Behind the motor of a robot's hip or knee drive, this part closes the 85.8 mm bore of the housing, seated on a shoulder of 85.04 mm bore that is our datum and held by three radial M2 screws 1.6 mm behind it. It carries the rotor's rear ball bearing (21 mm outside, from the datum 4 mm toward the motor), a 0.8 mm wave washer of 19.9 mm behind that, and a driver board, 4.5 mm behind the datum with M2.5 screws on a 40 mm circle, whose power switches stand 1 mm high and need cooling through a 0.5 mm pad of 4 x 15 mm. A shock may push the rotor back 0.3 mm at most, a 16 mm magnet turns in the middle, three 1.6 mm motor leads and six thin sensor leads pass on a 42 mm circle, and 240 are made yearly. Seen from the motor and counted anticlockwise, the radial screws lie at 30, 150 and 270 degrees, the board's screws at 15, 165 and 285, the motor leads at 226, 240 and 254, and the sensor leads at 180, 185, 192, 197, 204 and 209; the pad's middle lies at 240 degrees, 16.6 mm from the axis, with its long side across the radius.

The bearing must sit true to the housing, so rim and seat are turned from 6061 bar; the posts are milled and the rim is tapped in a jig. The alloy also conducts heat well.

The rim is 85.76 mm wide and the web 1.7 mm thick. The rim's chamfer is only 0.1 mm, which leaves a face of 85.56 mm and a seat 0.26 mm wide. A chamfer of 0.3 mm would leave a face of 85.16 mm, which meets the shoulder over only 0.06 mm all round, too little to seat the shield squarely. The small chamfer needs a radius of 0.1 mm at most in the corner of the housing's bore, which is asked of the housing's designer. The bearing slides in a 21.02 mm seat, so the washer can load it. The washer's recess is only 20.1 mm wide, and its edge forms a step: after 0.25 mm the bearing lands there, and a shock goes into metal instead of the washer. A lip of 18.4 mm bore holds the washer and clears the magnet by 1.2 mm.

Three posts, 2.8 mm high, carry the board, with M2.5 threads that run on through the web. A flat boss 1.4 mm high meets the pad under the switches and squeezes it by 0.1 mm: 2.8 - 1.4 - 1 leaves it 0.4 mm. A boss of 1.3 mm would leave just the pad's own 0.5 mm, and a switch that is a little low would lose its cooling. Six 3.2 mm holes pass the leads, the sensors' in pairs.

The part in FreeCAD (millimetres):

```python
"""Large end shield. The web's outer face lies on z = 0, with the motor toward +z; the datum, where the housing's shoulder meets it, is z = 1.7."""

import math
import FreeCAD as App
import Part
from FreeCAD import Vector

BOND = 0.04  # play of the rim in the housing's bore
SLIDE = 0.02  # the rotor bearing's outer ring slides in its seat with this play
PITCH = {2: 0.4, 2.5: 0.45, 3: 0.5, 4: 0.7, 5: 0.8, 6: 1.0}

STATOR = 85  # frameless motor: outside
SHIELD_THREAD = 3
ROTOR_BEARING, WAVE_WASHER = (15, 21, 4), (18.4, 19.9, 0.2, 0.8)  # 6702; bore, outside, thickness and fitted height
ROTOR_FLOAT = 0.25  # a shock moves the rotor back this far, until its rear bearing lands on a step of the shield
SHIELD_WEB, SHIELD_LIP, SHIELD_RIM, SHIELD_RIM_T, SHIELD_BOSS, SHIELD_STEP = 1.7, 0.9, 2.6, 2.4, 24.5, 0.8
SHIELD_SCREW = (2, 4)
SHIELD_SCREW_AT = 1.6
SHIELD_SCREW_ANGLES = (30, 150, 270)
BOARD_POST = 2.8
POST_D = 5.6
BOARD_CIRCLE, BOARD_BOLT, BOARD_ANGLES = 40, 2.5, (15, 165, 285)
LEAD_CIRCLE = 42
LEAD_D = 1.6
LEAD_ANGLES = (226, 240, 254)
SENSOR_ANGLES = (180, 185, 192, 197, 204, 209)
BRIDGE_AT, HEAT_PAD, HEAT_BOSS = 16.6, (4, 15, 0.5), 1.4  # the bridge's switches give their heat to the shield; the boss squeezes the pad by 0.1

Z = Vector(0, 0, 1)


def polar(radius, angle, z=0):
    a = math.radians(angle)
    return Vector(radius * math.cos(a), radius * math.sin(a), z)


def spun(profile):
    """A solid of revolution about z, through (diameter, z)."""
    points = [Vector(d / 2, 0, z) for d, z in profile]
    return Part.Face(Part.makePolygon(points + points[:1])).revolve(Vector(), Z, 360)


def heat_boss():
    deep, wide, _ = HEAT_PAD
    box = Part.makeBox(deep, wide, HEAT_BOSS, Vector(BRIDGE_AT - deep / 2, -wide / 2, -HEAT_BOSS))
    upright = [e for e in box.Edges if e.BoundBox.ZLength > HEAT_BOSS / 2]
    return box.makeFillet(0.5, upright).rotated(Vector(), Z, LEAD_ANGLES[1])


rim, lip, front = STATOR + SHIELD_STEP - BOND, WAVE_WASHER[0], SHIELD_LIP + WAVE_WASHER[3] + ROTOR_BEARING[2]
inside, seat, recess, stop = rim - 2 * SHIELD_RIM_T, ROTOR_BEARING[1] + SLIDE, WAVE_WASHER[1] + 0.2, SHIELD_LIP + WAVE_WASHER[3] - ROTOR_FLOAT
pairs = [(a + b) / 2 for a, b in zip(SENSOR_ANGLES[::2], SENSOR_ANGLES[1::2])]

shield = spun([(lip, 0), (inside, 0), (inside, -SHIELD_RIM), (rim, -SHIELD_RIM),
               (rim, SHIELD_WEB - 0.1), (rim - 0.2, SHIELD_WEB),  # the rim's small chamfer leaves a seat 0.26 wide on the housing's shoulder
               (SHIELD_BOSS, SHIELD_WEB), (SHIELD_BOSS, front), (seat + 0.6, front), (seat, front - 0.3),
               (seat, stop), (recess, stop), (recess, SHIELD_LIP), (lip, SHIELD_LIP)])
posts = [Part.makeCylinder(POST_D / 2, BOARD_POST, polar(BOARD_CIRCLE / 2, angle, -BOARD_POST)) for angle in BOARD_ANGLES]
shield = shield.multiFuse(posts + [heat_boss()]).removeSplitter()

over = 1  # the cutting tools stand out of the part by this much
holes = []
for angle in BOARD_ANGLES:
    holes.append(Part.makeCylinder(BOARD_BOLT / 2, BOARD_POST + SHIELD_WEB + 2 * over, polar(BOARD_CIRCLE / 2, angle, -BOARD_POST - over)))

# tapped holes in the rim, drilled three pitches deeper than the thread
thread = SHIELD_SCREW[0]
for angle in SHIELD_SCREW_ANGLES:
    mouth = polar(rim / 2 + over, angle, SHIELD_WEB - SHIELD_SCREW_AT)
    inward = polar(1, angle + 180)
    tapped = Part.makeCylinder(thread / 2, SHIELD_THREAD + over, mouth, inward)
    drilled = Part.makeCylinder((thread - PITCH[thread]) / 2, SHIELD_THREAD + 3 * PITCH[thread] + over, mouth, inward)
    holes.append(tapped.fuse(drilled))

for angle in [*LEAD_ANGLES, *pairs]:
    holes.append(Part.makeCylinder(LEAD_D, SHIELD_WEB + 2 * over, polar(LEAD_CIRCLE / 2, angle, -over)))

for hole in holes:
    shield = shield.cut(hole)

result = shield.removeSplitter()
Part.show(result)
```
